Behind a robot's elbow, a cast aluminium case holds the belt of the roll axis, and this part closes it against dust and spatter and carries a fixed cable guide. The case's flat rim is 226 mm long and 116 mm high; it runs from 168 mm on one side of the roll axis to 58 mm on the other and is symmetrical above and below it, with a 1 mm rubber gasket on top. The guide is a plastic tube of 54 mm outside diameter on the roll axis, with a 72 mm flange that rests on the outside of this part; it reaches about 200 mm forward through a turning sleeve with 1 mm to spare all round, its front end rests in a 54.4 mm bore of the forearm, and the cable in it may drag with 100 N. The cover comes off whenever the belt is changed; 400 a year.

This is a lid that also locates a long tube, so it has to stay flat. I cut it by laser from 5 mm aluminium 5052-H32, to the outline of the rim, and paint it. Sheet needs no pattern and no facing, as a cast lid would.

Eight M4 screws press it on the gasket. The widest gap between neighbours is 93 mm, along the flanks, and the plate's thickness spreads their force there.

The hole on the roll axis is 54.3 mm, which leaves the 54 mm tube 0.15 mm a side. The 4.5 mm screw holes let the plate shift by 0.25 mm, so at the plate the tube is at most 0.4 mm off the axis. At its front end the forearm's bore holds it within 0.2 mm, so all along it stays inside the 1 mm that the turning sleeve leaves. Four M3 threads on a 63 mm circle hold the tube's flange. They run through the full 5 mm, which gives ten turns of thread, and the cable's drag puts only 25 N on each screw.

The model, in build123d:

```python
"""Rear plate. The x axis is the roll axis and points to the rear; z points up. The case's rim lies at x = -62, and the plate 0.85 behind it, on the squeezed gasket."""

import math
from typing import NamedTuple
from build123d import *

ALONG_X = Rot(0, 90, 0)
LEAD_IN = 0.6  # chamfer at the mouth of every seat
REAMED = 0.1  # left a side for the reamer
CORNER = 10.5  # radius in milled pockets and cut windows
SQUEEZED = 0.85
GROOVE = 3
SLACK, TAKE_UP = 6, 2  # travel of the plates that tighten the belts: to lay a belt over its flanges, and past its nominal length
PITCH = {3: 0.5, 4: 0.7, 5: 0.8, 6: 1, 8: 1.25, 10: 1.5, 12: 1.75, 16: 2}  # ISO metric coarse
TAP_DRILL = {3: 2.5, 4: 3.3, 5: 4.2, 6: 5, 8: 6.8, 10: 8.5, 12: 10.2}
CLEARANCE = {3: 3.4, 4: 4.5, 5: 5.5, 6: 6.6, 8: 9, 10: 11, 12: 13.5, 16: 18}
COUNTERBORE = {3: 6.5, 4: 8, 5: 10, 6: 11, 8: 15, 10: 18, 12: 20, 16: 28}
CENTRE = ((0, 0),)


def at_x(x, way=1):
    """The plane across x, with coordinates (y, z) if it looks along +x."""
    return Plane((x, 0, 0), x_dir=(0, way, 0), z_dir=(way, 0, 0))


def at_z(z, way=1):
    """The plane across z, with coordinates (x, y) if it looks up and (x, -y) if down."""
    return Plane((0, 0, z), x_dir=(1, 0, 0), z_dir=(0, 0, way))


def polar(r, degrees):
    return r * math.cos(math.radians(degrees)), r * math.sin(math.radians(degrees))


def ring(d, n, start=0):
    return tuple(polar(d / 2, start + 360 * k / n) for k in range(n))


def outline(corners):
    """A flat face inside corners (u, v) or (u, v, radius)."""
    points, legs = [Vector(*c[:2]) for c in corners], []
    for k, corner in enumerate(corners):
        here = points[k]
        back, on = (points[k - 1] - here).normalized(), (points[(k + 1) % len(points)] - here).normalized()
        if len(corner) > 2 and corner[2]:
            half = math.radians(back.get_angle(on)) / 2
            run, crest = corner[2] / math.tan(half), corner[2] / math.sin(half) - corner[2]
            legs.append([here + back * run, here + (back + on).normalized() * crest, here + on * run])
        else:
            legs.append([here])
    edges = []
    for leg, following in zip(legs, legs[1:] + legs[:1]):
        if len(leg) == 3:
            edges.append(Edge.make_three_point_arc(*leg))
        if (following[0] - leg[-1]).length > 1e-6:
            edges.append(Edge.make_line(leg[-1], following[0]))
    return Face(Wire(edges))


def oblong(u0, u1, v0, v1, r=0):
    return [(u0, v0, r), (u1, v0, r), (u1, v1, r), (u0, v1, r)]


def turned(profile, frame=Location()):
    """The solid of a half section (r, z[, radius]) about the z of a frame."""
    return Solid.revolve(Plane.XZ * outline(profile), 360, Axis.Z).moved(frame)


def rod(d, z0, z1, frame=Location()):
    return Solid.make_cylinder(d / 2, abs(z1 - z0), at_z(min(z0, z1))).moved(frame)


def prism(corners, plane, length):
    return Solid.extrude(plane * outline(corners), plane.z_dir * length)


class Cut(NamedTuple):
    """A machined feature: it starts on face, whose normal looks at the tool, and goes depth into the metal."""

    kind: str  # face: open all round; seat: a bore that fits; pocket: one that clears, a window or a slot; groove: for an O-ring; drill; ream; tap
    face: Plane
    points: tuple
    d: float  # or (length, width)
    depth: float

    def on(self, frame):
        return self._replace(face=Plane(frame * self.face.location))

    @property
    def drilled(self):
        """Depth of the hole that is tapped or reamed."""
        return self.depth + (3 * PITCH[self.d] if self.kind == "tap" else 0.5)

    def solids(self):
        d, depth = self.d, self.depth
        if isinstance(d, tuple):
            tool = prism(oblong(-d[0] / 2, d[0] / 2, -d[1] / 2, d[1] / 2, min(CORNER, min(d) / 2)), at_z(-depth), depth)
        elif self.kind == "seat":
            tool = turned([(0, 0), (d / 2 + LEAD_IN, 0), (d / 2, -LEAD_IN), (d / 2, -depth), (0, -depth)])
        elif self.kind == "groove":
            tool = turned(oblong((d - GROOVE) / 2, (d + GROOVE) / 2, -depth, 0))
        elif self.kind == "tap":
            core = TAP_DRILL[d] / 2
            tool = turned([(0, 0), (d / 2, 0), (d / 2, -depth), (core, -depth), (core, -self.drilled), (0, -self.drilled)])
        elif self.kind == "ream":
            tool = turned([(0, 0), (d / 2, 0), (d / 2, -depth), (d / 2 - REAMED, -depth), (d / 2 - REAMED, -self.drilled), (0, -self.drilled - 0.3 * (d - 2 * REAMED))])
        else:
            tool = rod(d, -depth, 0)
        return [tool.moved(self.face.location * Pos(*p)) for p in self.points]


def pocket(face, d, depth, points=CENTRE):
    return Cut("pocket", face, points, d, depth)


def drill(face, d, depth, points=CENTRE):
    return Cut("drill", face, points, d, depth)


def tap(face, size, depth, points=CENTRE):
    return Cut("tap", face, points, size, depth)


def machine(cuts):
    """Takes the features off the part that is being built."""
    for cut in cuts:
        add(cut.solids(), mode=Mode.SUBTRACT)


class Screws(NamedTuple):
    """A set of ISO 4762 screws, class 12.9, fitted with thread locker: the heads bear on face, and the thread begins after grip."""

    size: int
    length: int
    face: Plane
    points: tuple
    grip: float
    gap: float = 0  # what of the grip lies between the two pieces

    def on(self, frame):
        return self._replace(face=Plane(frame * self.face.location))

    @property
    def places(self):
        return [self.face.location * Pos(*p) for p in self.points]

    def through(self, above=0):
        return drill(self.face.offset(above), CLEARANCE[self.size], self.grip - self.gap + above, self.points)

    def slots(self, way, slack=SLACK):
        """Slots that let the clamped piece slide that way to slacken its belt."""
        size = tuple(CLEARANCE[self.size] + (slack + TAKE_UP) * abs(k) for k in way)
        return pocket(self.face, size, self.grip, tuple(tuple(u - k * (slack - TAKE_UP) / 2 for u, k in zip(p, way)) for p in self.points))

    def sunk(self, depth):
        return pocket(self.face.offset(depth), COUNTERBORE[self.size], depth, self.points)

    def tapped(self, depth=None):
        return tap(self.face.offset(-self.grip), self.size, depth or math.ceil(self.length - self.grip + 2 * PITCH[self.size]), self.points)


ROLL_REAR = -62
BELT_CASE = [(-168, -36, 14), (-62, -43, 40), (-24, -58, 40), (58, -58, 57), (58, 58, 57), (-24, 58, 40), (-62, 43, 40), (-168, 36, 14)]  # (y, z) about the roll axis
REAR_PLATE_T = 5
GUIDE_SEAT = ROLL_REAR + SQUEEZED + REAR_PLATE_T  # outer face of the rear plate
REAR_SCREWS = Screws(4, 12, at_x(GUIDE_SEAT), ((-161, -16), (-161, 16), (-100, -35.5), (-100, 35.5), (-8, -52), (-8, 52), (48, -21), (48, 21)), GUIDE_SEAT - ROLL_REAR, SQUEEZED)
GUIDE_OD = 54
GUIDE_SCREWS = Screws(3, 14, at_z(GUIDE_SEAT + 9), ring(63, 4, 45), 9)


class Leaf(NamedTuple):
    """A flat of a sheet. A flap hangs on the x axis of its hinge, lies toward +y and is folded up by its angle."""

    corners: list
    flaps: tuple = ()
    hinge: Location = Location()
    angle: float = 90

    @property
    def span(self):
        ends = [c[0] for c in self.corners if c[1] == 0]
        return min(ends), max(ends)


class Sheet(NamedTuple):
    t: float
    radius: float
    plane: Plane
    leaf: Leaf
    cuts: list

    def folded(self, flap):
        """From a flap's hinge to the flap."""
        rise = self.t + self.radius
        return Pos(0, 0, rise) * Rot(flap.angle, 0, 0) * Pos(0, 0, -rise)


def rear_plate():
    cuts = [pocket(at_x(GUIDE_SEAT), GUIDE_OD + 0.3, REAR_PLATE_T), REAR_SCREWS.through(), GUIDE_SCREWS.on(ALONG_X).tapped(REAR_PLATE_T)]
    return Sheet(REAR_PLATE_T, 0, at_x(GUIDE_SEAT - REAR_PLATE_T), Leaf(BELT_CASE), cuts)


sheet = rear_plate()

with BuildPart() as piece:
    leaves = [(sheet.plane.location, sheet.leaf)]
    for frame, leaf in leaves:
        add(prism(leaf.corners, Plane(frame), sheet.t))
        for flap in leaf.flaps:
            edge = Plane.XZ * outline(oblong(*flap.span, 0, sheet.t))
            add(Solid.revolve(edge, flap.angle, Axis((0, 0, sheet.t + sheet.radius), (1, 0, 0))).moved(frame * flap.hinge))
            leaves.append((frame * flap.hinge * sheet.folded(flap), flap))
    machine(sheet.cuts)

result = piece.part
```
